The lower grip of a potato ricer, squeezed against a lever above it. Positions are from the cup's axis (distance behind it) and the cup's underside (height).

- It is fixed to two upright steel tabs, face to face, 4.66 mm thick together. They end 68 mm behind the axis. At the front they bend apart into a conical ring: they are flat from 51 mm behind the axis at their lower edge, and from 54 mm at height 52. Their lower edge is at height 31; their upper edge falls from about 57 at 55 mm behind to 51 at the end.
- The hand pushes up with at most 250 N, centred 156 mm behind the axis.
- With the press shut, the lever's lower edge is at height 75 at 107 mm behind the axis and 83 at 156 mm. Leave at least 15 mm for fingers, and allow for 10 mm of spring.
- It may reach 192.5 mm behind the axis, as the press may be 260 mm long and its front is 67.5 mm ahead of the axis.
- It must be comfortable in a wet hand, drain, and survive the dishwasher.
- Quantity: 100,000 a year.

The moment at the tabs' end is 250 N × 88 mm = 22 N m, so the root needs height more than width. A trough of 1.21 mm soft 304 gives that from one pressed blank, and soft sheet takes the tight pinch at the root.

There the walls close to two flat cheeks that slip over the tabs with 0.05 mm a side, close enough to weld. At the tabs' end they are 23 mm tall, which gives about 22,000 / (2 × 1.21 × 23² / 6) = 100 MPa.

Behind the root the walls flare and the round keel widens into a grip. The upper edge falls at 7.5 degrees, as the moment does. That leaves 30 mm to the lever at 107 mm behind the axis, or 20 mm after the spring. The tip is rounded in plan, 192 mm behind the axis.

Wet fingers close over the cut edges with up to 250 N, and square ones would be neither comfortable nor safe. So along the grip, from 90 mm behind the axis, and round the tip they are rounded to 0.3 mm, inside and out, as the handle is polished.

The part in FreeCAD (millimetres):

```python
"""Handle."""

import FreeCAD as App
import Part
from FreeCAD import Vector
from math import cos, pi, radians, sin, tan

CORNER = 2.5  # of the cut outlines
CUP_R = 42.5
FRAME_T = 2.28  # the thickness of each tab
HINGE_Z = 64.5
TAB_X = -68
TAB_GAP = 0.1
HANDLE_T, HANDLE_ROOT, HANDLE_TIP, HANDLE_Z, HANDLE_TOP, HANDLE_SLOPE = 1.21, -55, -192, 27.7, 52.5, 7.5
NECK_PLAY, ROOT_LEAD = 0.05, 4  # on each side of the tabs; the keel reaches further in, along the ring's cone
NECK_R = TAB_GAP / 2 + FRAME_T + NECK_PLAY + HANDLE_T
HANDLE_ROWS = [(HANDLE_ROOT + 2 * ROOT_LEAD, HANDLE_Z, NECK_R, 0, 0), (TAB_X, HANDLE_Z, NECK_R, 0, 0),
               (TAB_X - 8, HANDLE_Z, 5, 20, 0.5), (HANDLE_TIP - 6, HANDLE_Z, 17, 32, 0)]
HANDLE_END = (20, 14.5)  # half axes of the rounded tip
SHOULDER_X, SHOULDER_R, TIP_Z = -174, 30, 30  # where the edge turns down toward the tip
GRIP_X, EDGE_BREAK = -90, 0.3  # from here to the tip the cut edges are rounded for the hand as the handle is polished
LEVER_L = 256


def handle_edge(x):
    """The point of the handle's sloping upper edge at x."""
    return Vector(x, 0, HANDLE_TOP - (HANDLE_ROOT - x) * tan(radians(HANDLE_SLOPE)))


def trough(rows, top, inset):
    """A solid along x, with a round keel and straight walls that rise to top."""
    sections = []
    for x, z, r, flare, lean in rows:
        a = radians(flare)
        y0, z0 = (r - inset) * cos(a), z + r - (r - inset) * sin(a)
        y1 = y0 + (top - z0) * tan(a)
        at = lambda y, h: Vector(x - lean * (h - z), y, h)
        corners = [at(y0, z0), at(y1, top), at(-y1, top), at(-y0, z0)]
        keel = Part.Arc(at(-y0, z0), at(0, z + inset), at(y0, z0)).toShape()
        walls = [Part.LineSegment(p, q).toShape() for p, q in zip(corners, corners[1:])]
        sections.append(Part.Wire([keel, *walls]))
    return Part.makeLoft(sections, True, True)


def round_end(tip, half_axes):
    """The plan of a grip that ends in half an ellipse at x = tip."""
    a, b = half_axes
    arc = Part.Ellipse(Vector(tip + a, 0, 0), a, b).toShape(pi / 2, 3 * pi / 2)
    corners = [Vector(tip + a, -b, 0), Vector(tip + a + LEVER_L, -b, 0),
               Vector(tip + a + LEVER_L, b, 0), Vector(tip + a, b, 0)]
    lines = [Part.LineSegment(p, q).toShape() for p, q in zip(corners, corners[1:])]
    return Part.Face(Part.Wire([arc, *lines]))


def handle_form(inset):
    rows = [(x - 0.3 * inset, *rest) for x, *rest in HANDLE_ROWS]  # the shift keeps the pinched cheeks one sheet thick
    return trough(rows, HANDLE_TOP + 5 + inset, inset)


end = HANDLE_TIP - 2
outline = [handle_edge(HANDLE_ROOT), handle_edge(SHOULDER_X), Vector(end, 0, TIP_Z), Vector(end, 0, HANDLE_Z - 1),
           Vector(HANDLE_ROOT + ROOT_LEAD, 0, HANDLE_Z - 1)]
side = Part.Face(Part.makePolygon(outline + outline[:1]))
side = side.translated(Vector(0, -CUP_R, 0)).extrude(Vector(0, 2 * CUP_R, 0))
for x, radius in [(SHOULDER_X, SHOULDER_R), (HANDLE_ROOT, CORNER)]:
    corner = [e for e in side.Edges if e.CenterOfMass.distanceToPoint(handle_edge(x)) < 0.01]
    side = side.makeFillet(radius, corner)
handle = (
    handle_form(0)
    .cut(handle_form(HANDLE_T))
    .common(side)
    .common(round_end(HANDLE_TIP, HANDLE_END).extrude(Vector(0, 0, HINGE_Z)))
)

# The grip is rounded by itself, behind the bends of the pinched root, and joined on again.
behind = Part.makeBox(LEVER_L, LEVER_L, LEVER_L, Vector(GRIP_X - LEVER_L, -LEVER_L / 2, -LEVER_L / 2))
grip = handle.common(behind)
skin, rim = [], []  # rim: the sheet's cut faces, without the joint at GRIP_X
for face in grip.Faces:
    if face.Surface.TypeId == "Part::GeomBSplineSurface":
        skin.extend(face.Edges)
    elif face.CenterOfMass.x < GRIP_X - 0.01:
        rim.extend(face.Edges)
grip = grip.makeFillet(EDGE_BREAK, [e for e in rim if any(e.isSame(s) for s in skin)])
handle = handle.cut(behind).fuse(grip).removeSplitter()

result = handle
Part.show(result)
```
